Fitters want a place at the elbow of a robot arm where extra hoses can be tied back, with four separate tie points for hooks or cords up to 10 mm thick. The cast arm ends in a round of 136 mm radius about the elbow axis. It offers a flat seat 138 mm from that axis, 60 mm wide and 25.4 mm thick, with two M8 threads 20 mm deep, 22 mm either side of the middle and pointing outward. A tie pulls with 200 N at most. The arm works in dusty air. 80 lugs a year.

The load is small; the screws decide the shape. They run through the lug edgewise into the seat, so the plate has to be thick enough for their heads. With 25.4 mm S235 a 15 mm counterbore leaves 5 mm of metal on each side, and the lug matches the seat's thickness.

It reaches out to 200 mm from the elbow axis. M8 × 70 screws with their heads sunk 8.5 mm engage 16.5 mm of thread. The inner edge is flat over the seat, then slopes back on both sides and clears the arm's round end by nearly 2 mm.

Four slots, 12 mm wide and 20 mm long, stand in a row and reach from 168 to 188 mm from the axis. They are placed beside the screw bores, with 2.5 mm of metal between, which is enough for ties. Cords of 10 mm would pass through round 12 mm holes, but hooks of 10 mm would not: one with a 30 mm mouth bows by 7 mm over the plate's 25.4 mm, and so needs an opening of 17 mm. The slots leave it 3 mm to spare. The 12 mm of metal outside them measures 28 mm from corner to corner, and so goes into the hook's mouth. The outline is laser-cut, the slots are end-milled, and the long bores are drilled in a jig.

The part in CadQuery (millimetres):

```python
"""Elbow lug."""

import cadquery as cq

CLEAR = {8: 9}
ELBOW_LUG_SEAT = 138
ELBOW_LUG_R = 200
ELBOW_LUG_T = 25.4

half = [(ELBOW_LUG_SEAT, 32), (124, 60), (ELBOW_LUG_R, 50)]

blank = (
    cq.Workplane("XY")
    .polyline(half + [(x, -y) for x, y in reversed(half)])
    .close()
    .extrude(ELBOW_LUG_T)
    .edges("|Z and >X")
    .fillet(16)
)

part = (
    blank.faces(">X")
    .workplane(origin=(ELBOW_LUG_R, 0, ELBOW_LUG_T / 2))
    .pushPoints([(-22, 0), (22, 0)])
    .cboreHole(CLEAR[8], 15, 8.5)
)

# The tie slots run outward, so that a curved hook passes through the plate
part = (
    part.faces(">Z")
    .workplane(origin=(0, 0, ELBOW_LUG_T))
    .pushPoints([(ELBOW_LUG_R - 22, y) for y in (-35, -9, 9, 35)])
    .slot2D(20, 12)
    .cutThruAll()
)

result = part
```
